- The hood of a wire saw hangs on two chains. This part holds the lower chain wheel's axle screw and lets a fitter tighten the chain.
- Datum: the axle's middle position, on the inner face of its carrier plate.
- Carrier plate: steel, 12 mm thick, 80 mm high, with an upright slot of 13 x 33 mm. The axle can so move 10 mm up or down.
- Axle: an M12 screw that comes through the slot from the inner side.
- Tightening pulls the axle down, with hand tools, and must stay set.
- Load: at the lift drive's peak the chain pulls the axle up with 2.7 kN.
- Room: a sheet guard stands 34 mm outward from the datum face.
- Needed: 80 a year.

The block is both the axle's nut and the bracket for a jack screw, which saves a loose nut behind the plate. It is milled from C45 as an L, 28 mm wide.

The upright leg is 16 mm thick and has the M12 thread. It lies on the plate's outer face and ends 28 mm from the datum, 6 mm short of the guard.

The 12 mm toe reaches under the plate. An M8 jack screw in it pushes against the plate's lower edge, at mid-thickness. The toe sits 16 mm below that edge in the middle position, so 6 mm is left at the top of the travel and 26 mm at the bottom.

The jack acts 14 mm from the leg's centre: 2,700 x 14/((28 - 12) x 16²/6) = 55 MPa in bending at the M12 thread, plus 11 MPa of pull. That is low for this steel. The inner corner is rounded to 5.5 mm.

CAD program (CadQuery, mm):

```python
"""Take-up block."""

import cadquery as cq

IDLER_PLATE = (80, 12)
JACK_GAP = 16

t, toe = IDLER_PLATE[1], -IDLER_PLATE[0] / 2 - JACK_GAP

# the idler's nut; its jack screw bears on the plate's lower edge and draws the chain tight
take_up = (
    cq.Workplane("XZ", origin=(0, 14, 0))
    .polyline([(t, 16), (t + 16, 16), (t + 16, toe - 12), (-3, toe - 12), (-3, toe), (t, toe)])
    .close()
    .extrude(28)
)
take_up = take_up.edges("|Y and (>X or <X)").fillet(2)
take_up = take_up.edges("|Y").edges(cq.selectors.NearestToPointSelector((t, 0, toe))).fillet(5.5)

take_up = take_up.cut(cq.Workplane("YZ", origin=(t, 0, 0)).circle(12 / 2).extrude(16))
take_up = take_up.cut(cq.Workplane("XY", origin=(t / 2, 0, toe - 12)).circle(8 / 2).extrude(18))

result = take_up
```
